The upper arm of an industrial robot turns on two shoulder bearings. This plate holds the left one and ties it to the arm's side plate. Datum: shoulder axis and the arm's middle plane; x runs back, y up.

- Shoulder bearing: 40 × 62 × 12, its outer face 42 mm from the middle plane. Its outer ring begins at 51 mm diameter. It must go on as a slip fit.
- Second pivot at (0, 109): bearing 12 × 28 × 8, for a rocker whose side face is 23 mm from the middle plane. The bearing touches that face.
- The arm's side plate lies flat at 42 mm and covers this area above an edge that falls toward the back: about y 64 at x -42, y 31 at x 14 and y 10 at x 42. It stays 34 mm from the shoulder axis.
- A 2 mm front sheet lies against the front edge: upright at x -42, then sloping out to (-84, 113).
- Loads: 3.5 kN at the shoulder bearing in an emergency stop; about 7.5 kN at the small pivot if the elbow hits its hard stop.
- 300 a year.

The plate fills the space between side plate and rocker, less 1 mm of running gap, which makes it 18 mm thick. The small bearing sits 7 mm deep and stands 1 mm proud, so it sets that gap without a shim.

The shoulder bearing's seat is 12 mm deep. Behind it a 6 mm lip with a 56 mm bore touches only the outer ring. The seat is 0.04 mm over size and the ring is bonded, which gives the slip fit asked for.

Stress doesn't call for a stronger alloy than 6061. The hard-stop load on the small seat is 7,500 / (28 × 7) = 38 N/mm².

Four M6 threads and two 8 mm dowels join the side plate; the dowels fix where the bearings lie relative to the arm. The front edge follows the sheet's line and has one M3 thread for it. All else is milled from plate on two faces, and only that thread needs a third set-up.

The part in build123d (millimetres):

```python
"""Left foot plate. The origin lies on the shoulder axis; Z = 0 is the plate's inner face, 24 mm from the arm's middle plane, and Z runs outward."""

import math
from build123d import *

LEAD_IN = 0.5
SLIP = 0.02
SEAT = 0.01
LINK_BEARING = (12, 28, 8)  # 6001
SHOULDER_BEARING = (40, 62, 12)  # 6908
GAP = 1
LIP_D = 23
GUIDE_AT = (0, 109)
GUIDE_HALF = 23
ARM_X = 42
FOOT_X = GUIDE_HALF + GAP
FOOT_R = 42
NOSE, NOSE_R = (-58, 111), 20
FOOT_PLATE_SCREWS, FOOT_PLATE_DOWELS = [NOSE, (-20, 64), (26, 68), (26, 136)], [(-32, 134), (3, 80)]
SPINE_FRONT = -60
SPINE_CREASE = 282
SPINE_TOP = (-8, 382)
SPINE_NOSE = (20, -60)
SHEET_R = 4


def polar(radius, angle, centre=(0, 0)):
    return (centre[0] + radius * math.cos(math.radians(angle)), centre[1] + radius * math.sin(math.radians(angle)))


def heading(a, b):
    return math.degrees(math.atan2(b[1] - a[1], b[0] - a[0]))


WEB_LINE = [  # the front web's inner face, from the top down: corner and bend radius, negative where it is hollow
    (*polar(*SPINE_NOSE, SPINE_TOP), 0), (*SPINE_TOP, SHEET_R), (SPINE_FRONT, SPINE_CREASE, SHEET_R), (SPINE_FRONT, 142, -20),
    (-84, 113, NOSE_R), (-FOOT_R, 18, -20), (-FOOT_R, -15, 0)]


def level(z):
    return Pos(0, 0, z)


def under(z):
    """A face that looks down; its Y is reversed."""
    return Pos(0, 0, z) * Rot(180, 0, 0)


def ahead(x):
    """A face that looks along -X; its X is the piece's Z."""
    return Pos(x, 0, 0) * Rot(0, -90, 0)


def flipped(points, side=-1):
    """Points of a side view, as a face on that side has them."""
    return [(p[0], side * p[1]) for p in points]


def contour(*corners):
    """The face inside a taut band that runs anticlockwise round circles (x, y, radius)."""
    runs = []
    for (x0, y0, r0), (x1, y1, r1) in zip(corners, corners[1:] + corners[:1]):
        way = heading((x0, y0), (x1, y1)) + math.degrees(math.asin((r0 - r1) / math.hypot(x1 - x0, y1 - y0)))
        runs.append((polar(r0, way - 90, (x0, y0)), polar(r1, way - 90, (x1, y1)), way))
    edges = []
    for (x, y, r), (_, arrive, before), (leave, end, way) in zip(corners, runs[-1:] + runs, runs):
        if r:
            bend = (way - before) % 360 if r > 0 else -((before - way) % 360)
            edges.append(Edge.make_three_point_arc(arrive, polar(r, before + bend / 2 - 90, (x, y)), leave))
        edges.append(Edge.make_line(leave, end))
    return Face(Wire(edges))


def rounded(*corners):
    """The face inside a polygon (x, y, radius) whose corners are rounded; anticlockwise, negative in a hollow."""
    circles = []
    for before, (x, y, r), after in zip(corners[-1:] + corners, corners, corners[1:] + corners[:1]):
        bend = (heading((x, y), after) - heading(before, (x, y)) + 180) % 360 - 180
        circles.append((*polar(r / math.cos(math.radians(bend / 2)), heading(before, (x, y)) + bend / 2 + 90, (x, y)), r))
    return contour(*circles)


def pad(outline, z0, z1, face=Location(), mode=Mode.ADD):
    extrude(face * level(z0) * outline, amount=z1 - z0, dir=Plane(face).z_dir, mode=mode)


def spun(profile):
    """The solid that a profile (radius, z) sweeps about Z."""
    return Solid.revolve(Face(Wire.make_polygon([(r, 0, z) for r, z in profile])), 360, Axis.Z)


def sink(face, points, profile):
    with Locations([face * Pos(*p) for p in points]):
        add(spun([(0, 0), *profile, (0, profile[-1][1])]), mode=Mode.SUBTRACT)


def holes(face, points, diameter, depth):
    """Plain holes; one of a screw's own diameter is tapped."""
    sink(face, points, [(diameter / 2, 0), (diameter / 2, -depth)])


def seats(face, points, diameter, depth):
    """Fitted holes with a lead-in."""
    sink(face, points, [(diameter / 2 + LEAD_IN, 0), (diameter / 2, -LEAD_IN), (diameter / 2, -depth)])


def bearing_seats(face, points, depth, bearing=LINK_BEARING, lip=LIP_D, proud=0):
    """A link bearing stands proud, and so sets the gap between two links."""
    holes(face, points, lip, depth)
    seats(face, points, bearing[1] - SEAT, bearing[2] - (GAP if bearing == LINK_BEARING else proud))


def handed(side):
    """A piece for the right side is the left one's mirror image."""
    if side < 0:
        mirror(about=Plane.XZ, mode=Mode.REPLACE)


MIDDLE = [(0, 0)]
side = 1

thick = ARM_X - FOOT_X
with BuildPart() as plate:
    pad(rounded((-FOOT_R, -FOOT_R, 22), (FOOT_R, -FOOT_R, FOOT_R - 2), (FOOT_R, 151, 14), (-52, 151, 3), *WEB_LINE[4:6]), 0, thick)
    holes(level(thick), MIDDLE, 56, thick)
    seats(level(thick), MIDDLE, SHOULDER_BEARING[1] + 2 * SLIP, SHOULDER_BEARING[2])  # bonded
    bearing_seats(under(0), flipped([GUIDE_AT]), thick)
    holes(level(thick), FOOT_PLATE_SCREWS, 6, thick)
    seats(level(thick), FOOT_PLATE_DOWELS, 8, 11)
    holes(ahead(-FOOT_R), [(6, -7)], 3, 8)
    handed(side)

result = plate.part
```
